This is the moving table of a six-axis platform on which magnetometers are shaken. Datum: the table's centre.

- Payload 500 kg, up to 1.5 g downward, so 7.4 kN. Sag under 1.5 mm.
- Fixtures use M10 threads every 30 degrees on 500 and 600 mm circles, and on a 700 mm circle where there is room.
- Three joint brackets hang below, centred 346 mm out and 120 degrees apart. Each covers 172 mm radially by 168 mm across.
- Each bracket is held by four M8 screws, 40 mm either way radially and 68 mm across, through its 15 mm floor. Two 8 mm dowels sit 32 mm either way radially and stand 10 mm into the table.
- Non-magnetic, and no heavier than 35 kg.
- Five a year.

Sag sets the thickness. Between two brackets, 599 mm apart, runs a strip 156 mm wide. If it carries a third of the load at mid-span on free ends, 24 mm of aluminium sags 2,453 × 599³ / (48 × 69,000 × 179,700) = 0.9 mm. At 16 mm it would be 3 mm.

The outline is a triangle with its tips cut off, 1,017 mm wide, since material is needed only at the brackets and between them. A 400 mm opening takes out 8 kg and leaves about 30 kg. The long edges pass 356 mm from the centre, so three places on the 700 mm circle would break out; that circle gets nine holes.

The plate is 6061-T6, faced on both sides and cut out on the router. All threads go right through, except six of the M10 threads, 300 and 350 mm out on the middle line of each bracket. Right through, they would open onto the bracket's floor, and a screw that reached more than 24 mm in would push the bracket off its seat. These six are blind, drilled 19 mm deep and tapped 15 mm, so fixture screws may reach no more than 15 mm in there. The dowel holes are blind, 11 mm deep, so that no dowel can work upward. The top outer edge has a 2 mm bevel.

CAD program (FreeCAD, mm):

```python
"""Top plate. The origin is the centre of its underside; one tip, with its bracket, points to +y."""

import math
import FreeCAD as App
import Part
from FreeCAD import Vector

PRESS = 0.02  # comes off the hole for a dowel, which has an oversize of its own besides
BREAK = 0.5
POINT, TWIST_POINT = 140, 118  # of carbide drills and of the drill press's
DOWEL_D = 8
DOWEL_DEEP = 11
FLOOR_SCREWS = [(sx * 68, sy * 40) for sx in (-1, 1) for sy in (-1, 1)]  # M8
FLOOR_DOWELS = [(0, s * 32) for s in (-1, 1)]
TOP_T = 24
TOP_R = 524
TOP_EDGE = 218
TOP_HOLE = 400
TOP_BEVEL = 2
TOP_JOINT_R = 346
PAYLOAD_THREAD, PAYLOAD_RINGS, PAYLOAD_STEP = 10, (250, 300, 350), 30
BLIND_CORE, BLIND_THREAD_DEEP, BLIND_DRILL_DEEP = 8.5, 15, 19  # the M10 threads over the brackets


def hole(*steps, point=POINT):
    """A hole from z = 0 downward, in steps of (diameter, depth), that ends in the drill's point."""
    pieces, top = [], 0
    for d, depth in steps:
        pieces.append(Part.makeCylinder(d / 2, depth - top, Vector(0, 0, -depth)))
        top = depth
    tip = d / 2 / math.tan(math.radians(point / 2))
    pieces.append(Part.makeCone(0, d / 2, tip, Vector(0, 0, -top - tip)))
    return pieces[0].multiFuse(pieces[1:]).removeSplitter()


def lead_in(d, by=BREAK):
    """The chamfer at the mouth of a bore that goes down from z = 0."""
    return Part.makeCone(d / 2 - by, d / 2 + by, 2 * by, Vector(0, 0, -2 * by))


def facing(at, way):
    """A place whose z points along way."""
    return App.Placement(Vector(*at), App.Rotation(Vector(0, 0, 1), Vector(*way)))


def mouths(points, top=None, sole=None):
    """Where upright holes leave a piece whose faces lie at these heights."""
    return [facing((x, y, z), (0, 0, way)) for z, way in ((top, 1), (sole, -1)) if z is not None for x, y in points]


def placed(shape, places):
    """Copies of a shape, one at each place."""
    return [shape.transformed(place.toMatrix()) for place in places]


def turned(x, y, angle):
    """A point turned about the origin."""
    p = App.Rotation(Vector(0, 0, 1), angle).multVec(Vector(x, y, 0))
    return p.x, p.y


def cut_triangle(radius, edge, turn=0):
    """The six corners of a triangle whose tips are cut off at this radius; before the turn, one tip points to -y."""
    return [turned(s * edge / 2, -radius, turn + 120 * k) for k in range(3) for s in (-1, 1)]


def thrice(points, radius=0, turn=0):
    """Points about a place that lies radius out toward -y, at all three corners."""
    return [turned(x, y - radius, turn + 120 * k) for k in range(3) for x, y in points]


PAYLOAD_HOLES = [turned(0, -r, a) for r in PAYLOAD_RINGS for a in range(0, 360, PAYLOAD_STEP)
                 if (r < PAYLOAD_RINGS[-1] or a % 120)  # the long edges leave no room for three of the outer ring
                 and (r < PAYLOAD_RINGS[1] or a % 120 != 60)]  # six more lie over the brackets' floors, and are blind
BLIND_HOLES = thrice([(0, -r) for r in PAYLOAD_RINGS[1:]], turn=60)
TOP_DOWELS = [facing((x, y, 0), (0, 0, -1)) for x, y in thrice(FLOOR_DOWELS, TOP_JOINT_R, 60)]
TOP_THREADS = [(PAYLOAD_THREAD, PAYLOAD_HOLES), (8, thrice(FLOOR_SCREWS, TOP_JOINT_R, 60))]

corners = [Vector(x, y, 0) for x, y in cut_triangle(TOP_R, TOP_EDGE, 60)]
plate = Part.Face(Part.makePolygon(corners + corners[:1])).extrude(Vector(0, 0, TOP_T))
plate = plate.makeChamfer(TOP_BEVEL, [e for e in plate.Edges if e.CenterOfMass.z > TOP_T - 0.01])
plate = plate.cut(Part.makeCylinder(TOP_HOLE / 2, TOP_T))
sole = [e for e in plate.Edges if e.CenterOfMass.z < 0.01]
top = [e for e in plate.Edges if isinstance(e.Curve, Part.Circle) and e.CenterOfMass.z > TOP_T - 0.01]
plate = plate.makeChamfer(BREAK, sole + top)
for d, points in TOP_THREADS:
    plate = plate.cut([Part.makeCylinder(d / 2, TOP_T, Vector(x, y, 0)) for x, y in points])
    plate = plate.cut(placed(lead_in(d), mouths(points, TOP_T, 0)))
blind = hole((PAYLOAD_THREAD, BLIND_THREAD_DEEP), (BLIND_CORE, BLIND_DRILL_DEEP))
plate = plate.cut(placed(blind, mouths(BLIND_HOLES, TOP_T)))
plate = plate.cut(placed(lead_in(PAYLOAD_THREAD), mouths(BLIND_HOLES, TOP_T)))
plate = plate.cut(placed(hole((DOWEL_D - PRESS, DOWEL_DEEP), point=TWIST_POINT), TOP_DOWELS))

result = plate
Part.show(result)
```
